- Job: the body-side half of the cover on a serving robot's right arm, which has to look like one smooth arm. A steel tube inside carries the food.
- Datum: the shoulder point in the arm's plane; x forward, y toward the body, z up.
- Tube: 20 mm thick, from the body along y to the datum, down to an elbow at x 94, z -259, then level to x 358. Its fittings are welded on before the cover.
- Shoulder disc: radius 35.5 mm, from y 42 to 48. The cover is fixed to it.
- Torso: the arm's root enters a round collar, 41.5 mm inside radius, by about 9 mm.
- Hand: a steel block on the tube, x 279 to 345, 15 mm wide, top at z -234. A tray rack bolts on it, metal to metal. The cover is bonded to its sides, with a glue line of 0.18 mm.
- A cable leaves at the finger tips.
- The mating half lies beyond y 0.
- 300 a year; wiped daily.

With disc and block welded to a bent tube, a whole sleeve could never be threaded on. The cover is therefore split in the plane of shoulder, elbow and hand, and the two halves close round the tube. This half is an open shell, which vacuum forming makes from ABS with a cheap tool. The wall is 2.5 mm, since it carries no food.

The split edge stands back 0.09 mm, half of a 0.18 mm glue line. The seam is then filled, sanded and painted over.

At the root the shell's inside matches the 35.5 mm disc, which gives it a bonding seat, and its outside of about 38 mm clears the collar. Root and finger tips are open, for tube and cable.

A router cuts half of a slot in the top of the hand, 7.7 mm wide from the split plane. The steel block comes up through it and stands above the shell, so the rack clamps on steel.

The model, in FreeCAD:

```python
"""Right arm inner."""

import math

import FreeCAD as App
import Part
from FreeCAD import Vector

THIN = 2.5  # the shell's wall
BOND = 0.18
ARM = [  # centre x, y, z; half size across the arm and its roll; half size in the arm's plane and its pitch
    (0, -66, 0, 37, 90, 37, 0), (0, -50, 0, 38, 90, 38, 0), (1, -33, 0, 40, 83, 40, -3), (2, -17, 0, 44, 73, 42, -5), (2, -2, -5, 48, 56, 44, 5), (5, 1, -23, 41, 43, 44, 13),
    (13, 1, -45, 35, 25, 42, 20), (27, 0, -78, 33, 12, 40, 20), (42, 0, -115, 32, 0, 38, 20), (61, 0, -165, 30, 0, 33, 20), (77, 0, -208, 28, 0, 30, 22),
    (91, 0, -237, 28, 0, 33, 38), (112, 0, -254, 28, 0, 31, 66), (145, 0, -258, 28, 0, 26, 88), (200, 0, -259, 26, 0, 22, 90), (250, 0, -259, 24, 0, 19, 90),
    (295, 0, -259, 30, 0, 20, 90), (338, 0, -259, 30, 0, 19, 90), (362, 0, -259, 22, 0, 15, 90), (376, 0, -259, 12, 0, 10, 90)]
ARM_ROOT, ARM_TIP = -48, 370
PAD_X = 312
PAD_L = 66
PAD = 15
PAD_NOTCH_R = 12.5
HAND_Z = ARM[-1][2]


def faired(rows, count, sizes):
    """Rows at even steps along a fair curve through the given ones; the first so many sizes of a row measure the step."""
    steps = [math.dist(a[:sizes], b[:sizes]) for a, b in zip(rows, rows[1:])]
    rates = [[(v - u) / h for u, v in zip(a, b)] for a, b, h in zip(rows, rows[1:], steps)]
    slopes = [rates[0], *rates]
    for _ in range(20):
        inner = [[(g * (3 * p - m) + h * (3 * q - n)) / (2 * (g + h)) for p, q, m, n in zip(*rates[k:k + 2], slopes[k], slopes[k + 2])] for k, (h, g) in enumerate(zip(steps, steps[1:]))]
        slopes = [[(3 * p - m) / 2 for p, m in zip(rates[0], inner[0])], *inner, [(3 * p - m) / 2 for p, m in zip(rates[-1], inner[-1])]]
    run, out = [0], []
    for h in steps:
        run.append(run[-1] + h)
    for i in range(count):
        s = run[-1] * i / (count - 1)
        k = min(sum(r <= s for r in run), len(steps)) - 1
        t, h = (s - run[k]) / steps[k], steps[k]
        out.append([(1 + 2 * t) * (1 - t) ** 2 * a + t * (1 - t) ** 2 * h * p + t * t * (3 - 2 * t) * b + t * t * (t - 1) * h * q for a, b, p, q in zip(rows[k], rows[k + 1], slopes[k], slopes[k + 1])])
    return out


def inset(rings, depth):
    """The rings' points, each moved inward square to the surface."""
    def rise(column, i):
        if 0 < i < len(column) - 1:
            return column[i + 1] - column[i - 1]
        return column[1] - column[0] if i == 0 else column[-1] - column[-2]
    columns = list(zip(*rings))
    return [[p + (ring[(j + 1) % len(ring)] - ring[j - 1]).cross(rise(columns[j], i)).normalize() * depth for j, p in enumerate(ring)] for i, ring in enumerate(rings)]


def arm_body(depth=0.0):
    """The left arm about its shoulder; the room inside runs on past the root."""
    rings = []
    for x, y, z, across, roll, along, pitch in faired(ARM, 140, 7):
        turn = App.Rotation(Vector(0, 1, 0), -pitch) * App.Rotation(Vector(1, 0, 0), roll)
        u, v = turn.multVec(Vector(0, across, 0)), turn.multVec(Vector(along, 0, 0))
        rings.append([Vector(x, y, z) - u * math.cos(k * math.pi / 12) + v * math.sin(k * math.pi / 12) for k in range(24)])
    rings = inset(rings, depth) if depth else [ring for ring in rings if ring[0].y > ARM_ROOT - 1]
    rings[0] = [Vector(p.x, rings[0][0].y if depth else ARM_ROOT, p.z) for p in rings[0]]
    rings[-1] = [Vector(rings[-1][0].x, p.y, p.z) for p in rings[-1]]
    surface = Part.BSplineSurface()
    surface.approximate(Points=[[*ring, ring[0]] for ring in rings], DegMin=3, DegMax=3, Continuity=2, Tolerance=0.03, ParamType="ChordLength")
    side = surface.toShape()
    ends = [Part.Face(Part.Wire([e])) for e in side.Edges if e.isClosed()]
    shell = Part.Shell([side, *ends])
    shell.sewShape()
    return Part.Solid(shell)


def arm_half(outer):
    """One half of the left arm, open at the root and at the finger tips, with half of the slot for the hand's pad."""
    # the halves are bonded, and their seam is filled and sanded before the arm is painted
    low = BOND / 2 if outer else -BOND / 2 - 100
    half = arm_body().common(Part.makeBox(500, 100, 700, Vector(ARM_TIP - 500, low, -350))).removeSplitter()
    half = half.cut(arm_body(THIN)).removeSplitter()
    reach = PAD / 2 + BOND
    notch = pad_notch().translated(Vector(0, -reach, 0)).extrude(Vector(0, 2 * reach, 0))
    return half.cut(notch).removeSplitter()


def pad_notch():
    x1, x2 = PAD_X - PAD_L / 2, PAD_X + PAD_L / 2
    z = HAND_Z + 14 + PAD_NOTCH_R
    r = PAD_NOTCH_R
    edges = [
        Part.LineSegment(Vector(x1, 0, z - r), Vector(x2, 0, z - r)).toShape(),
        Part.Arc(Vector(x2, 0, z - r), Vector(x2 + r, 0, z), Vector(x2, 0, z + r)).toShape(),
        Part.LineSegment(Vector(x2, 0, z + r), Vector(x1, 0, z + r)).toShape(),
        Part.Arc(Vector(x1, 0, z + r), Vector(x1 - r, 0, z), Vector(x1, 0, z - r)).toShape(),
    ]
    return Part.Face(Part.Wire(edges))


outer = False

result = arm_half(outer).mirror(Vector(0, 0, 0), Vector(0, 1, 0))
Part.show(result)
```
